This block carries everything that rolls a small tool under a camera. Datum: tool axis and the block's left face; (rear, up) in mm.
- Two shafts parallel to the tool, at (-10.96, -10.96) and (-20.34, -33.05), each in two flanged bearings 8 x 16 x 5, flanges 1.1. Pulleys start 43.1 right of datum.
- Left face: rest block, M5 at (7.8, -24) and (7.8, -48), 4 mm dowels at (7.8, -40) and (7.8, -56); arm pivot M5 at (38, -6); 6 mm pin at (24, -8).
- A 4 mm stop rod slides along the tool axis. Its clamp plate sits 4 above the axis, with M3 screws 18 right, 13 and 24 rearward; its thumb screw comes down 15 right, over the axis.
- Below: a 60° dovetail, 40 wide, 10 high, base at -84. The block slides on it and is locked by hand from the rear.

Forces are around 10 N. 25 a year.

The tool runs true only if the upper shaft, the roller's, is square to the left face, which carries the rest block. The lower one, the crank's, must be parallel to it for the belt. One solid block of 6061, milled, gives that: the left face and both bores are cut in one clamping, and each shaft's bearing seat is bored right through in a single pass, at 15.99 mm for a light press. The bearings' flanges then locate on the end faces.

The length of 42 follows from the pulleys less one flange. Between the two bores 8 mm of metal remains.

The dovetail slot has 0.1 mm of play, all at the rear, and 0.5 mm over its roof. The front flank therefore guides. An M6 lock screw from the rear pushes a loose plug on the other flank, through a hole at 5.5 above the dovetail's base.

Rest block and pin get reamed holes in the left face, so that the tool's vee can be removed and put back. The stop rod's hole is 4.1. The block is 86 wide and has a 10 mm bevel along its upper front edge.

The part in OpenSCAD (millimetres):

```openscad
// Rotator body.

$fn = 96;
eps = 0.01;

DECK_Z = 890;
AXIS_Z = 1112;
FOOT_H = 15;
BASE_T = 28;
BASE_Z = DECK_Z + FOOT_H + BASE_T;
PLATTER_TOP = 73;
RISER_T = 22;
RISER_Z = BASE_Z + PLATTER_TOP + RISER_T - AXIS_Z;
BODY_L = 42;
BODY_Y = [-40, 46];
BODY_TOP = 4;
BODY_BEVEL = 10;
DOVETAIL_W = 40;
DOVETAIL_H = 10;
DOVETAIL_ANGLE = 60;
DOVETAIL_LAND = 0.5;
DOVETAIL_PLAY = 0.1;
DOVETAIL_ROOF = 0.5;
DOVETAIL_SLOPE = 1 / tan(DOVETAIL_ANGLE);
DOVETAIL_ROOT = DOVETAIL_W / 2 - DOVETAIL_H * DOVETAIL_SLOPE;
GIB_Z = 5.5;
GIB_M = 6;
TOOL_D = 6;
ROLLER_D = 25;
ROLLER_OFF = (ROLLER_D + TOOL_D) / 2 * cos(45);
BELT_PITCH = 2;  // GT2
BELT_TEETH = 50;
PULLEY_TEETH = 26;
BELT_LEAN = 23;
BELT_CENTRES = (BELT_TEETH - PULLEY_TEETH) * BELT_PITCH / 2;
ROLLER_AT = [-ROLLER_OFF, -ROLLER_OFF];
CRANK_AT = ROLLER_AT - BELT_CENTRES * [sin(BELT_LEAN), cos(BELT_LEAN)];
SHAFT_BEARING = [8, 16, 5];
SHAFT_SEAT = SHAFT_BEARING[1] - 0.01;  // M7, a light press
IDLER = [4, 16, 5];
IDLER_OFF = (IDLER[1] + TOOL_D) / 2 * cos(45);
REST_BOLTS = [[IDLER_OFF, -24], [IDLER_OFF, -48]];
REST_DOWELS = [[0, IDLER_OFF, -40], [0, IDLER_OFF, -56]];
ARM_PIVOT = [38, -6];
ARM_PIN = [24, -8];
STOP_ROD_D = 4;
STOP_CLAMP_X = [8, 22];
STOP_CLAMP_SCREWS = [13, 24];
PITCH = [[3, 0.5], [4, 0.7], [5, 0.8], [6, 1], [8, 1.25]];
CLEAR = [[3, 3.4], [4, 4.5], [5, 5.5], [6, 6.6], [8, 9]];
LEAD_IN = 0.5;
PRESS = 0.02;  // undersize of the reamer for a pressed dowel

// Rotations that turn +z to each way
RIGHT = [0, 90, 0];
LEFT = [0, -90, 0];
FRONT = [90, 0, 0];
DOWN = [180, 0, 0];

// A place at each point, with its z along way.
module seats(points, way) {
    for (p = points) translate(p) rotate(way) children();
}

module drill(d, depth, way, points) {
    seats(points, way)
        translate([0, 0, -eps]) cylinder(d = d, h = depth + eps);
}

// A drilled hole that ends in the drill's point.
module blind(d, depth, way, points) {
    seats(points, way)
        rotate_extrude()
            polygon([
                [0, -eps],
                [d / 2, -eps],
                [d / 2, depth],
                [0, depth + d / 2 * tan(20)]
            ]);
}

// A blind thread, drilled three pitches deeper.
module tap(m, depth, way, points) {
    pitch = lookup(m, PITCH);
    drill(m, depth, way, points);
    blind(m - pitch, depth + 3 * pitch, way, points);
}

// A blind reamed hole for a dowel.
module ream(d, depth, way, points) {
    drill(d, depth, way, points);
    blind(round((d - 0.2) * 10) / 10, depth + 1, way, points);
}

module lead_in(d, way, points) {
    seats(points, way)
        translate([0, 0, -eps])
            cylinder(r1 = d / 2 + LEAD_IN + eps, r2 = d / 2 - eps, h = LEAD_IN + 2 * eps);
}

// Profile in y and z; its front flank is the datum, and the play is at the rear.
module dovetail(z, height, play) {
    top = DOVETAIL_ROOT + height * DOVETAIL_SLOPE;
    land = DOVETAIL_ROOT + DOVETAIL_LAND;
    polygon([
        [-DOVETAIL_ROOT, z],
        [DOVETAIL_ROOT + play, z],
        [top + play, z + height],
        [-top, z + height]
    ]);
    translate([-land, z - eps]) square([2 * land, DOVETAIL_H + eps]);
}

module profile() {
    difference() {
        polygon([
            [BODY_Y[0], RISER_Z],
            [BODY_Y[1], RISER_Z],
            [BODY_Y[1], BODY_TOP],
            [BODY_Y[0] + BODY_BEVEL, BODY_TOP],
            [BODY_Y[0], BODY_TOP - BODY_BEVEL]
        ]);
        dovetail(RISER_Z, DOVETAIL_H + DOVETAIL_ROOF, DOVETAIL_PLAY);
    }
}

shafts = [for (p = [ROLLER_AT, CRANK_AT]) [0, p[0], p[1]]];
clamp = (STOP_CLAMP_X[0] + STOP_CLAMP_X[1]) / 2;
gib = [[BODY_L / 2, BODY_Y[1], RISER_Z + GIB_Z]];

difference() {
    rotate([90, 0, 90]) linear_extrude(BODY_L) profile();

    drill(SHAFT_SEAT, BODY_L + eps, RIGHT, shafts);  // bored in one pass
    lead_in(SHAFT_SEAT, RIGHT, shafts);
    lead_in(SHAFT_SEAT, LEFT, [for (p = shafts) [BODY_L, p[1], p[2]]]);
    drill(STOP_ROD_D + 0.1, BODY_L + eps, RIGHT, [[0, 0, 0]]);
    tap(5, 12, RIGHT, [for (p = concat(REST_BOLTS, [ARM_PIVOT])) [0, p[0], p[1]]]);
    ream(4 - PRESS, 6, RIGHT, REST_DOWELS);
    ream(6 - PRESS, 10, RIGHT, [[0, ARM_PIN[0], ARM_PIN[1]]]);
    drill(GIB_M - lookup(GIB_M, PITCH), BODY_Y[1], FRONT, gib);
    drill(GIB_M, 21, FRONT, gib);  // tapped for the lock screw
    drill(lookup(3, CLEAR), BODY_TOP, DOWN, [[clamp, 0, BODY_TOP]]);
    tap(3, 6, DOWN, [for (y = STOP_CLAMP_SCREWS) [clamp + 3, y, BODY_TOP]]);
}
```
